This plate closes one end of a granulator's cutting chamber and holds a rotor bearing, which pushes it with up to 7.2 kN across the shaft, either way; 300 are needed a year. From the rotor's axis (y across, z up, in mm), it meets a bearing housing with a 100 spigot and four M8 at 45° on a 120 circle, two walls with M10 threads at y ±157.5, z −60 and −125, and 8 mm dowels at z −92, and an upper block with M10 threads at (150, 20), (150, 85), (115, 25) and dowels at (75, 12), (150, 52); the case ends at y ±170, z −149 and 105. Outside sit a switch bracket (M6 at y −125, z 25 and 80), a switch 52 wide (M5 at y −144 and −104, z −97) and a gas spring's M8 stud at (100, −63), a bin's flange slides in 1.5 below the case, and two M10 eye bolts take half the chamber's 125 kg.

The plate must place a bearing accurately and tie three heavy pieces together, so I mill it from S235 plate and follow the case's outline, 340 × 254 mm.

I make it 22 mm thick. That takes blind M8 threads 15 mm deep for the housing, and leaves 6 mm of steel on each side of the M10 lifting holes in the top edge. If one 8 mm dowel took the whole bearing load, it would see 7.2 kN / 50 mm² = 143 MPa in shear, so the dowels can back up the screws' friction.

The seven M10 screws sit in counterbores 11 mm deep. Their heads, 10 mm high, stay below the face, where one lies at the very edge of the switch. The dowel holes are 7.98 mm, for a press fit. A 3 mm chamfer along the outer lower edge leads the bin's flange under the plate.

The model, in CadQuery:

```python
"""Free end plate."""

from math import cos, radians, sin
import cadquery as cq

AXIS_Z = 435
HOUSING_SPIGOT = 100
HOUSING_PCD = 120
CASE_HALF, BLOCK_H, WALL_H, WALL_T, END_T = 170, 105, 149, 25, 22
WALL_Y = CASE_HALF - WALL_T / 2
WALL_SCREWS = [(s * WALL_Y, z) for s in (-1, 1) for z in (-60, -125)]
WALL_DOWELS = [(s * WALL_Y, -92) for s in (-1, 1)]
BLOCK_SCREWS, BLOCK_DOWELS = [(150, 20), (150, 85), (115, 25)], [(75, 12), (150, 52)]
FITTING_THREAD = (8, 15)
DOWEL_SEAT = 7.98
LIFTING_Y = (-95, 95)  # for eye bolts M10, DIN 580, which lift the chamber alone
STRUT_FOOT = (100, -63)
BIN_LEAD_IN = 3
SWITCH_HOLES = [(-20, -38), (20, -38)]
SWITCH_PLATE_SCREWS = [(-125, 25), (-125, 80)]
BIN_SWITCH_Y = -124
BIN_SWITCH_Z = 300
PITCH = {3: 0.5, 4: 0.7, 5: 0.8, 6: 1, 8: 1.25, 10: 1.5, 12: 1.75, 16: 2}
CLEAR = {3: 3.4, 4: 4.5, 5: 5.5, 6: 6.6, 8: 9, 10: 11, 12: 13.5}
CAP_HEAD = {4: (7, 3), 5: (8.5, 4), 6: (10, 5), 8: (13, 6), 10: (16, 8)}  # head, key

# Both planes face into the plate; x = 0 is the outer face.
OUTER = cq.Plane.named("YZ")
TOP = cq.Plane(origin=(END_T / 2, 0, BLOCK_H), xDir=(0, 1, 0), normal=(0, 0, -1))


def polar(radius, angle):
    return radius * cos(radians(angle)), radius * sin(radians(angle))


def bolt_circle(diameter, start=45):
    return [polar(diameter / 2, start + 90 * k) for k in range(4)]


def oblong(u0, u1, v0, v1):
    return [(u0, v0), (u1, v0), (u1, v1), (u0, v1)]


def tap(body, plane, points, d, depth):
    """A blind thread over a tap drill that goes three pitches further."""
    core, deep = d - PITCH[d], depth + 3 * PITCH[d]
    thread = (
        cq.Workplane("XZ")
        .polyline([
            (0, 0),
            (d / 2, 0),
            (d / 2, depth),
            (core / 2, depth),
            (core / 2, deep),
            (0, deep + 0.3 * core),
        ])
        .close()
        .revolve(360, (0, 0), (0, 1))
        .val()
    )
    holes = cq.Workplane(plane).pushPoints(points).eachpoint(lambda loc: thread.moved(loc), True)
    return body.cut(holes)


plate = (
    cq.Workplane(OUTER)
    .polyline(oblong(-CASE_HALF, CASE_HALF, -WALL_H, BLOCK_H))
    .close()
    .extrude(END_T)
    .edges("|Y").edges("<Z").edges("<X")
    .chamfer(BIN_LEAD_IN)
    .moveTo(0, 0)
    .circle(HOUSING_SPIGOT / 2)
    .cutBlind(END_T)
    .pushPoints(WALL_SCREWS + BLOCK_SCREWS)
    .circle(CLEAR[10] / 2)
    .cutBlind(END_T)
    .pushPoints(WALL_SCREWS + BLOCK_SCREWS)
    .circle((CAP_HEAD[10][0] + 1) / 2)
    .cutBlind(END_T / 2)
    .pushPoints(WALL_DOWELS + BLOCK_DOWELS)
    .circle(DOWEL_SEAT / 2)
    .cutBlind(END_T)
)

plate = tap(plate, OUTER, bolt_circle(HOUSING_PCD), *FITTING_THREAD)
plate = tap(plate, TOP, [(y, 0) for y in LIFTING_Y], 10, 20)
plate = tap(plate, OUTER, SWITCH_PLATE_SCREWS, 6, 13)
plate = tap(plate, OUTER, [(BIN_SWITCH_Y + u, BIN_SWITCH_Z - v - AXIS_Z) for u, v in SWITCH_HOLES], 5, 12)
plate = tap(plate, OUTER, [STRUT_FOOT], *FITTING_THREAD)

result = plate
```
